We need a small interlock that stops a vacuum breaker from being closed a second time while it is closed. It rocks on an 8 mm stud, turned to 7.95 mm, between a collar 5 mm off the mounting plate and a circlip 8.2 mm off. Positions are forward/up in mm from that stud.

- Closing half-shaft at 35/112. Its 6 mm pin points backward, ends at 5 forward, and has its underside at 109. Releasing the springs turns the pin down by 15°; the block must prevent that.
- Main shaft, 30 mm, at -20/-69. Its 8 mm finger reaches 36 mm from the axis. With the breaker open it points forward, 47° below horizontal, and must hold the block clear. Closing turns it 38.5° further down.
- A light spring, 16 mm off the plate, pulls from -18.5/95 toward a post at 55/95.

A 250 N push on the button, 58 mm above the half-shaft, puts about 500 N on the block. Indoors, with condensation; 500 a year.

The block has to stand under the half-shaft's pin when the breaker is closed and beside it when open. A two-armed lever does both: the finger on the main shaft moves the lower arm, and the upper arm carries the head.

The head ends in an arc of 108 mm about the stud. The pin's thrust therefore runs through the pivot and cannot push the block aside. About 1 mm stays free under the pin, so the half-shaft turns some 2° of its 15° before it is stopped.

An 8° swing moves the head 15 mm: from 5 mm clear of the pin's end to 10 mm beneath it. The lower arm then rests against the main shaft, which saves a separate stop. Its nose is rounded to 5 mm where the finger slides on it.

It is laser-cut from 3 mm S235 and zinc-plated. A laser holds the stud's hole only to about 0.1 mm, too coarse for a light spring to turn the block surely, so the hole is cut small and reamed to 8 H9 before plating. With 8 µm of zinc on its wall, 0.03 to 0.07 mm of play is left on the stud. The head is 14 mm wide, so 500 N gives 500 / (14 × 3) = 12 MPa. A tab bent at a right angle brings the hook hole into the spring's plane.

The part in OpenSCAD (millimetres):

```openscad
// Closing block. Unless the breaker is open, its spring swings its head under the pin of the closing half-shaft, as soon as that has come back: neither button nor coil can then let the springs go.
// Drawn in the breaker's frame: x runs along the stud, y forward and z up. The stud is at y = 300, z = 385; the mounting plate's face is at x = 92, and the block lies on the side of smaller x.

$fn = 96;
eps = 0.01;

function polar(centre, radius, angle) = centre + radius * [cos(angle), sin(angle)];

function heading(a, b) = atan2(b[1] - a[1], b[0] - a[0]);

function swung(point, centre, angle) = polar(centre, norm(point - centre), heading(centre, point) + angle);

// The angle of an arm about its pivot at which its end lies one link away from the other point.
function reach(pivot, arm, other, link, side) =
    let (span = norm(other - pivot))
    heading(pivot, other) + side * acos((arm^2 + span^2 - link^2) / (2 * arm * span));

MAIN_AT = [280, 316];
SHAFT_D = 30;
PLATE_IN = 92;
CAM_AT = [335, 408];
CAM_BASE_R = 25;
ROLLER_ARM = 75;
ROLLER_D = 32;
ROLLER_ANGLE = reach(MAIN_AT, ROLLER_ARM, CAM_AT, CAM_BASE_R + ROLLER_D / 2, -1);
LATCH_SPRING_X = 76;
STUD_D = 8;
GUIDE_COLLAR = 5;
SLIDE_T = 3;
SLIDE_X = GUIDE_COLLAR + SLIDE_T / 2 - PLATE_IN;
BLOCK_X = -SLIDE_X;
BLOCK_AT = [300, 385];
BLOCK_R = 108;
BLOCK_SWING = 8;
BLOCK_TAB_AT = [281.5, 480];
FINGER_R = 36;  // the main shaft's finger reaches so far from the shaft's axis, and holds the block off while the breaker is open
BLOCK_NOSE_R = 5;
BLOCK_NOSE_AT = polar(polar(MAIN_AT, FINGER_R - 6, ROLLER_ANGLE - 90), BLOCK_NOSE_R + 4, ROLLER_ANGLE);
HOOK_HOLE = 4;
HOOK_WEB = 3;

y = BLOCK_AT[0];
z = BLOCK_AT[1];
tab = BLOCK_TAB_AT[0];
web = BLOCK_TAB_AT[1];
half = SLIDE_T / 2;
faces = [BLOCK_X - half, BLOCK_X + half];
back = tab + 3 * half;
heel = swung(MAIN_AT, BLOCK_AT, BLOCK_SWING)[0] + SHAFT_D / 2;

function unit(v) = v / norm(v);
function flat(c) = [c[0], c[1]];

// The points of an arc of radius r that rounds the corner p between its neighbours a and b.
function rounded(a, p, b, r) =
    let (
        u = unit(a - p),
        v = unit(b - p),
        half_angle = acos(u * v) / 2,
        centre = p + unit(u + v) * r / sin(half_angle),
        start = heading(centre, p + u * r / tan(half_angle)),
        sweep = 180 - 2 * half_angle,
        turn = -sign(cross(u, v)),
        steps = max(2, ceil(sweep * $fn / 360))
    )
    [for (i = [0 : steps]) polar(centre, r, start + turn * sweep * i / steps)];

// A face through corners [u, v] or [u, v, radius].
module outline(corners) {
    n = len(corners);
    polygon([
        for (k = [0 : n - 1])
            each len(corners[k]) == 2
                ? [corners[k]]
                : rounded(flat(corners[(k + n - 1) % n]), flat(corners[k]), flat(corners[(k + 1) % n]), corners[k][2])
    ]);
}

module plate_profile() {
    difference() {
        union() {
            intersection() {
                outline([
                    [heel, BLOCK_NOSE_AT[1]],
                    [heel + 6, BLOCK_NOSE_AT[1] - 2],
                    [heel + 13, MAIN_AT[1], 20],
                    [heel + 13, z - 45, 20],
                    [y + 10, z, 20],
                    [y, z + BLOCK_R + 1],
                    [back, z + BLOCK_R + 1],
                    [back, z, 20],
                    [heel, z - 45, 20]
                ]);
                translate(BLOCK_AT) circle(BLOCK_R, $fn = 360);
            }
            translate(BLOCK_NOSE_AT) circle(BLOCK_NOSE_R);
        }
        translate(BLOCK_AT) circle(d = STUD_D);
    }
}

// The spring's tab, bent out of the plate at an inside radius of one thickness.
module spring_tab() {
    difference() {
        translate([0, 0, web - 8.5])
            linear_extrude(8.5 + HOOK_WEB / 2)
                outline([
                    [faces[0], back + 4],
                    [faces[0], tab + half, SLIDE_T],
                    [LATCH_SPRING_X - 5, tab + half],
                    [LATCH_SPRING_X - 5, tab - half],
                    [faces[1], tab - half, 2 * SLIDE_T],
                    [faces[1], back + 4]
                ]);
        translate([LATCH_SPRING_X, tab - half - eps, web - (HOOK_WEB + HOOK_HOLE) / 2])
            rotate([-90, 0, 0])
                cylinder(d = HOOK_HOLE, h = SLIDE_T + 2 * eps);
    }
}

union() {
    translate([faces[0], 0, 0])
        rotate([90, 0, 90])
            linear_extrude(SLIDE_T)
                plate_profile();
    spring_tab();
}
```
